- Three of these space a brake's fixed plate from its magnet body, guide the moving armature and keep the loose disc near the axis until the shaft is in.
- Stack between plate and magnet: disc 1.5 ±0.02 mm, armature 2 ±0.01 mm and an air gap of 0.2 mm, which must stay between 0.15 and 0.25.
- Each stands 32 mm from the axis. An M3 screw passes through it from plate to magnet body.
- Disc: 58.4 mm across; it may stray 0.3 mm at most.
- Armature notches: 5.6 mm wide; each pushes sideways with up to 16 N.
- The magnet's stray field should find little path to the plate here beyond the screw itself.
- 1,800 a year.

Length is the whole job: 1.5 + 2 + 0.2 = 3.7 mm. Disc and armature already use 0.03 of the 0.05 mm allowed each way, so the post gets ±0.02. It is turned from bar, and the parted end is faced in a second chucking, because parting alone does not hold that.

An outside diameter of 5 mm puts the post's inner side at 29.5 mm from the axis, 0.3 mm off the disc's edge, and leaves the armature 0.3 mm on each side. Midway between two posts the disc can stray further than toward one: 0.3 / cos 60° = 0.6 mm. The posts' 0.1 mm of play on their screws makes that (0.3 + 0.1) / cos 60° = 0.8 mm, so the posts alone miss the 0.3 mm allowed. A gap of 0.05 mm would meet it, (0.05 + 0.1) / cos 60° = 0.3 mm, but the running disc has 0.1 mm of play on each side of the shaft's square and would rub on the posts. The assembly must change instead: a plug that fits the plate's 36 mm bore and the disc's square centres the disc while the post screws are tightened. The brake's springs then hold it there, and the coil stays off until the lead-in of the shaft's square has entered the disc. The 3.2 mm bore passes the M3 screw and leaves a 0.9 mm wall.

Stainless 303 turns cleanly, needs no plating that would alter the length, and adds hardly any magnetic path to the screw's own.

The model, in CadQuery:

```python
"""Brake post."""

import cadquery as cq

PLATE_Z = 60.3
PLATE_T = 2
DISC_T = 1.5
ARMATURE_T = 2
BRAKE_GAP = 0.2
DISC_Z = PLATE_Z + PLATE_T
ARMATURE_Z = DISC_Z + DISC_T
BRAKE_Z = ARMATURE_Z + ARMATURE_T + BRAKE_GAP
POST_D = 5
POST_BORE = 3.2
POST_H = BRAKE_Z - DISC_Z

result = cq.Workplane("XY").circle(POST_D / 2).circle(POST_BORE / 2).extrude(POST_H)
```
